One M12 x 55 cap screw holds a vibratory feeder's bowl down, and a piece under its head spreads the clamp load over the middle of the bowl.
- Seat: the flat top of a sheet cone, 48 mm across.
- The screw's thread, in an aluminium carrier, begins 27 mm below the seat and is 15 mm deep. Directly under it lies a magnet's armature, which the screw must not touch.
- Screw head: 18 mm diameter. Clamp load: 15 kN.
- Small plastic and metal parts are poured over it and must not come to rest on it.
- The bowl is taken off for cleaning, so the screw is undone often.

The feeders need 90 a year.

The screw sets the height. Of its 55 mm, 27 lie between seat and thread and at most 15 may go into the thread, so at least 13 mm must be taken up above. I make the cap 14 mm high. The screw then bites 14 mm and ends 1 mm short of the armature.

The foot is 44 mm across, inside the 48 mm flat, with a 3 mm straight edge. From there the side rises to a top 28 mm across, at 54° to the level, so parts slide off. The top still carries the 18 mm head; the level ring round it is only 5 mm wide, and the bowl's shaking has to clear that.

The bore is 13 mm. Under the head 122 mm² remain, and 15 kN gives 123 MPa, which 6061-T6 stands. The shape is round throughout, so it is turned from bar, drilled and parted off, then anodised against wear from the parts.

The model, in build123d:

```python
"""Bowl cap."""

from functools import cache
from build123d import *

CLEAR = {3: 3.4, 4: 4.5, 5: 5.5, 6: 6.6, 8: 9, 10: 11, 12: 13}  # clearance holes
CAP_D = 44
CAP_H = 14


def outline(points, plane=Plane.XY):
    with BuildSketch(plane) as s:
        with BuildLine():
            Polyline(*points, close=True)
        make_face()
    return s.sketch


def turned(profile):
    """A profile of (radius, z) revolved about z."""
    revolve(outline(profile, Plane.XZ), axis=Axis.Z)


CAP_PROFILE = [(CLEAR[12] / 2, 0), (CAP_D / 2, 0), (CAP_D / 2, 3), (CAP_D / 2 - 8, CAP_H), (CLEAR[12] / 2, CAP_H)]


@cache
def make_bowl_cap():
    with BuildPart() as p:
        turned(CAP_PROFILE)
    return p.part


result = make_bowl_cap()
```
